Two vacuum circuits, red and blue, must pass from a fixed head to a frame that is turned by hand without end. This is the fixed inner half of the joint. The datum is the head cover's outer face.

- It passes a 36.5 mm hole in the cover and a 38 mm hollow spindle.
- The turning body begins 168 mm in front of the cover. Its bore is 36 mm, 50 mm deep and closed. Measured into the bore, red's recess is at 9.5–20.5 mm, an air vent at 30, and blue's ports at 44.5.
- O-rings are 31 × 3 mm. A failed one must not join the circuits.
- Hoses arrive from the two sides behind the cover, on G1/8 fittings. Room there: 30 mm deep, 98 mm in diameter.
- Three shoulder screws, 6 × 25 mm, hold it on a 26 mm radius, evenly spaced with one on top. The spindle gives slightly under load, and nothing may bind.
- Damp air at down to -0.85 bar; 40 a year.

Damp air and sliding seals call for a bright, rustproof shaft, and the many cuts for a steel that machines freely: stainless 303, turned between chuck and centre.

The shank is 35.85 mm in diameter and reaches 207 mm, so it ends 39 mm inside the body. Blue leaves at the nose, in front of the last seal. Red leaves through a 6 mm port into a groove at 15 mm. Seals sit at 4.5, 25 and 35 mm. The last two have the body's vent between them, so one failed ring leaks to the air.

Two 10.5 mm passages run side by side with 4.5 mm between them. They are drilled from both ends, which halves the depth. M12 × 1.5 screws close three of the four mouths.

The 64 mm flange takes the G1/8 ports in its rim. It is 24.7 mm thick under 25 mm shoulders, with 6.6 mm holes. The stem therefore floats by 0.3 mm and follows the body's bore, while the screws keep it from turning.

The model, in FreeCAD:

```python
"""Union stem."""

import math
import FreeCAD as App
import Part
from FreeCAD import Vector

CLEAR = {3: 3.2, 4: 4.5, 5: 5.5, 6: 6.6, 8: 9, 10: 11, 12: 13.5}
G18 = 9.73
G18_CORE = 8.8
G18_DEPTH = 9
LEAD_IN = 0.5
PIN_PLAY = 0.15
HOUSING_L = 97
HOUSING_Y = -116
COVER_H = 25
COVER_Y = HOUSING_Y + HOUSING_L + COVER_H
RAIL_BACK = -162
UNION_BORE = 36
UNION_RED = 15
SHOULDER_D = 6
SHOULDER_L = 25
STEM_FLOAT = 0.3
STEM_REACH = COVER_Y - RAIL_BACK
STEM_L, STEM_FLANGE_D, STEM_FLANGE_T, STEM_SCREW_R, STEM_PORT_D, STEM_PORT_Z = STEM_REACH + 39, 64, SHOULDER_L - STEM_FLOAT, 26, 6, 8
STEM_PASSAGE_X = 7.5
STEM_PASSAGE_D = 10.5
STEM_BLANK_DEPTH = 12.5
STEM_SEALS, STEM_SEAL_D, STEM_SEAL_W = [STEM_REACH + height for height in (4.5, 25, 35)], 31.2, 4  # two between red and blue, with the vent between them
STEM_GROOVE, STEM_GROOVE_D, STEM_GROOVE_W = STEM_REACH + UNION_RED, 32, 8
EX, EZ = Vector(1, 0, 0), Vector(0, 0, 1)


def ring_of(radius, count, first=0):
    return [(radius * math.cos(math.radians(first + 360 * k / count)), radius * math.sin(math.radians(first + 360 * k / count))) for k in range(count)]


STEM_SCREWS = ring_of(STEM_SCREW_R, 3, -90)  # one on top: -y is up when the stem is fitted
# each place with the direction of drilling
STEM_MOUTHS = [(Vector(side * STEM_FLANGE_D / 2, 0, STEM_PORT_Z), EX * -side) for side in (-1, 1)]  # red, blue
STEM_BLANKS = [
    (Vector(-STEM_PASSAGE_X, 0, STEM_FLANGE_T), EZ * -1),
    (Vector(STEM_PASSAGE_X, 0, STEM_FLANGE_T), EZ * -1),
    (Vector(-STEM_PASSAGE_X, 0, -STEM_L), EZ),
]

d = UNION_BORE - PIN_PLAY
flange = Part.makeCylinder(STEM_FLANGE_D / 2, STEM_FLANGE_T)
flange = flange.makeChamfer(LEAD_IN, [e for e in flange.Edges if e.CenterOfMass.z > STEM_FLANGE_T - 0.01])
stem = Part.makeCylinder(d / 2, STEM_L, Vector(0, 0, -STEM_L))
stem = stem.makeChamfer(1, [e for e in stem.Edges if e.CenterOfMass.z < -STEM_L + 0.01])
part = flange.fuse(stem).removeSplitter()

for middle, root, width in [(seal, STEM_SEAL_D, STEM_SEAL_W) for seal in STEM_SEALS] + [(STEM_GROOVE, STEM_GROOVE_D, STEM_GROOVE_W)]:
    base = Vector(0, 0, -middle - width / 2)
    ring = Part.makeCylinder(d / 2 + 1, width, base).cut(Part.makeCylinder(root / 2, width, base))
    part = part.cut(ring)

holes = []
for x in (-STEM_PASSAGE_X, STEM_PASSAGE_X):
    holes.append(Part.makeCylinder(STEM_PASSAGE_D / 2, STEM_L + STEM_FLANGE_T + 2, Vector(x, 0, -STEM_L - 1)))
for point, direction in STEM_BLANKS:
    holes.append(Part.makeCylinder(6, STEM_BLANK_DEPTH, point, direction))
for point, direction in STEM_MOUTHS:
    start = point - direction  # 1 mm outside the flange
    holes.append(Part.makeCylinder(G18_CORE / 2, STEM_FLANGE_D / 2 - STEM_PASSAGE_X + 1, start, direction))
    holes.append(Part.makeCylinder(G18 / 2, G18_DEPTH + 1, start, direction))
holes.append(Part.makeCylinder(STEM_PORT_D / 2, UNION_BORE / 2 - STEM_PASSAGE_X, Vector(-UNION_BORE / 2, 0, -STEM_GROOVE), EX))
for x, y in STEM_SCREWS:
    holes.append(Part.makeCylinder(CLEAR[SHOULDER_D] / 2, STEM_FLANGE_T + 2, Vector(x, y, -1)))
for hole in holes:
    part = part.cut(hole)

result = part.removeSplitter()
Part.show(result)
```
